Inside a hollow rod, a long drive screw turns at up to 4,500 rpm. A plastic ring at its tip keeps it from whipping, and this part carries that ring. The datum is the tip's front end.
- Screw: a ground tip, 8.03 mm in diameter and 10 mm long, then a shoulder of 12 mm.
- Ring: split, 16.2 mm bore, 19.6 mm outside, 5.8 mm wide. It must stay in place axially but may slip round.
- The rod's bore is 20 mm and slides past at 300 mm/s.
- Other parts come as near as 1.5 mm ahead of the datum and 11.5 mm behind it.
- Side load is a few newtons; greased, closed space.
- One for each actuator, 3,000 a year.

At 4,500 rpm the ring's seat must run true to the screw, so the part is turned and reamed from bar. 303 stainless cuts well and needs no coating in a bore where nobody will see rust.

The 8 mm bore presses onto the 8.03 mm tip over its full 10 mm, up to the screw's shoulder. No screw or clip is needed, and both ends stay 1.5 mm clear of the neighbours.

The ring runs on a hub of 16 mm, in a groove 6 mm wide: 0.2 mm of play in width and in diameter, so it can slip round. At the rear a flange of 18.3 mm stops it. In front, a cone rises to a 17 mm barb; the split ring opens over it and closes behind, held by 0.4 mm a side. Flange and barb both stay inside the ring's 19.6 mm, so metal never meets the rod.

CAD program (CadQuery, mm):

```python
"""Wear ring holder."""

import cadquery as cq

LEAD_IN = 0.5
EDGE = 0.3
SCREW_TIP_D = 8
HOLDER_LENGTH, HOLDER_HUB, HOLDER_FLANGE_D, HOLDER_BARB_D, HOLDER_RIM = 10, 16, 18.3, 17, 2

# Outline and bore as (diameter, z), both in rising z
HOLDER_OUTSIDE = [
    (HOLDER_HUB - LEAD_IN, 0),
    (HOLDER_BARB_D, HOLDER_RIM - LEAD_IN),
    (HOLDER_BARB_D, HOLDER_RIM),
    (HOLDER_HUB, HOLDER_RIM),
    (HOLDER_HUB, HOLDER_LENGTH - HOLDER_RIM),
    (HOLDER_FLANGE_D, HOLDER_LENGTH - HOLDER_RIM),
    (HOLDER_FLANGE_D, HOLDER_LENGTH - EDGE),
    (HOLDER_FLANGE_D - 2 * EDGE, HOLDER_LENGTH),
]
HOLDER_INSIDE = [
    (SCREW_TIP_D + 2 * EDGE, 0),
    (SCREW_TIP_D, EDGE),
    (SCREW_TIP_D, HOLDER_LENGTH - LEAD_IN),
    (SCREW_TIP_D + 2 * LEAD_IN, HOLDER_LENGTH),
]

holder = (
    cq.Workplane("XZ")
    .polyline([(d / 2, z) for d, z in HOLDER_OUTSIDE + HOLDER_INSIDE[::-1]])
    .close()
    .revolve(360, (0, 0, 0), (0, 1, 0))
)

result = holder
```
